A robot's knee is worked from a drive higher in the thigh, and this crank passes the drive's torque to the link that leads down to the shin. Measured from the drive's axis and output face, the link's eye is 10 mm thick, has a 14 mm bushed bore, and is centred 40 mm out and 11.5 mm above the face; the output has six M6 threads on a 52 mm circle, a 30 mm pilot 1.5 mm high, two 6 mm dowels standing 4 mm out on that circle, and a 4 mm cable entering its centre. Peak torque is 360 N m, the link pulls at 15 to 165 degrees to the crank's arm, with up to 35 kN at both ends of that range, and 600 cranks are needed each year.

The 35 kN pull acts on an overhung pin, and that decides the part. A separate pin pressed into a thin plate would have little length to hold it, so pin and plate are one piece of maraging steel of grade 300, milled from both sides and then aged to yield at about 1,900 MPa, with the pin ground to run in the bush.

The plate is 6 mm thick, which leaves 0.5 mm to the eye. The pull then acts 5.5 mm above the pin's root. With a 6 mm hole down its middle the 14 mm pin has a section modulus of 260 mm³, so it bends at 35,000 x 5.5 / 260 = 740 MPa. The hole is threaded for a screw and washer that keep the link on; the pin ends 0.3 mm above the eye.

The plate tapers from a 35 mm radius at the drive to 13 mm round the pin. Six countersunk screws stay below the link. Two dowel holes take the torque, and the cable has an 11.5 mm hole.

The plate decides the steel. Beside the pin it is 40 mm wide, with a section modulus of 240 mm³ and an area of 240 mm². At the ends of the range 34 kN of the pull runs along the arm, 8.5 mm above the plate's middle, which gives 34,000 x 8.5 / 240 + 34,000 / 240 = 1,350 MPa. Hardened and tempered 42CrMo4 yields at about 900 MPa and would stay bent; the maraging steel costs several times as much, but yields only at 1.4 times that stress. The pin's root has a 0.5 mm radius, since a sharp corner would be the first place to crack. That fills the gap under the eye, so the link's designer is asked for a 0.5 mm chamfer inside the lower edge of the eye's bush, or the bush would ride up the radius when the link shifts along the pin.

The model, in OpenSCAD:

```openscad
// Knee crank, of maraging steel grade 300, aged.

$fn = 96;
eps = 0.01;

CLEARANCE = 6.6;  // M6, ISO 273, medium
SUNK_HEAD = 11.3;  // M6, ISO 14581
PLANETS = 3;

// Large drive
roller_bore = 70;  // crossed roller bearing
tube = 10;  // cable tube: outside
output_count = 6;  // screws into the output flange
output_circle = 52;
pilot = 30;
dowel = [6, 10];  // ISO 8734, one diameter deep in the output flange: diameter, length

PILOT_HEIGHT = 1.5;
KNEE_X = 13;
KNEE_FACE_X = 1.5;
KNEE_PIN = 14;
KNEE_PIN_ROOT = 0.5;  // radius; it fills the gap under the link's eye, whose bush needs a chamfer to clear it
CRANK = 6;
FORK_PLAY = 0.3;
LINK = 10;
KNEE_LEVER = 40;
LINK_EYE = 13;
KNEE_PIN_TOP = KNEE_X + LINK / 2 + FORK_PLAY - KNEE_FACE_X;
KNEE_PIN_BORE = 6;

// Two circles on the x axis, and the tangents between them.
module lever(hub, tip, length) {
    hull() {
        circle(hub, $fn = 192);
        translate([length, 0]) circle(tip);
    }
}

// Pin standing on the crank, with a fillet around its root.
module knee_pin() {
    r = KNEE_PIN / 2;
    root = KNEE_PIN_ROOT;
    rotate_extrude()
        polygon([
            [0, CRANK / 2],
            [r + root, CRANK / 2],
            for (a = [270:-7.5:180])
                [r + root + root * cos(a), CRANK + root + root * sin(a)],
            [r, KNEE_PIN_TOP],
            [0, KNEE_PIN_TOP]
        ]);
}

// Hole for a countersunk screw, whose head ends 0.2 under the face at z = 0.
module sunk(depth) {
    mouth = SUNK_HEAD + 0.4;
    sink = (mouth - CLEARANCE) / 2;
    translate([0, 0, -depth - eps])
        cylinder(d = CLEARANCE, h = depth + 2 * eps);
    translate([0, 0, -sink])
        cylinder(d1 = CLEARANCE, d2 = mouth + 2 * eps, h = sink + eps);
}

// Pilot, dowel holes, cable hole and bolt circle for a drive's output.
module output_seat(thickness) {
    cable = tube + 1.5;
    translate([0, 0, -eps]) {
        cylinder(d = pilot, h = PILOT_HEIGHT + 0.5 + eps);
        cylinder(d = cable, h = thickness + 2 * eps);
    }
    for (k = [1:PLANETS - 1])
        rotate(k * 360 / PLANETS)
            translate([output_circle / 2, 0, -eps])
                cylinder(d = dowel[0] + 0.05, h = dowel[1] - dowel[0] + 0.3 + eps);
    for (k = [0:output_count - 1])
        rotate(30 + k * 360 / output_count)
            translate([output_circle / 2, 0, thickness])
                sunk(thickness);
}

difference() {
    union() {
        linear_extrude(CRANK)
            lever(roller_bore / 2, LINK_EYE, KNEE_LEVER);
        translate([KNEE_LEVER, 0, 0]) knee_pin();
    }
    output_seat(CRANK);
    translate([KNEE_LEVER, 0, -eps])
        cylinder(d = KNEE_PIN_BORE, h = KNEE_PIN_TOP + 2 * eps);
}
```
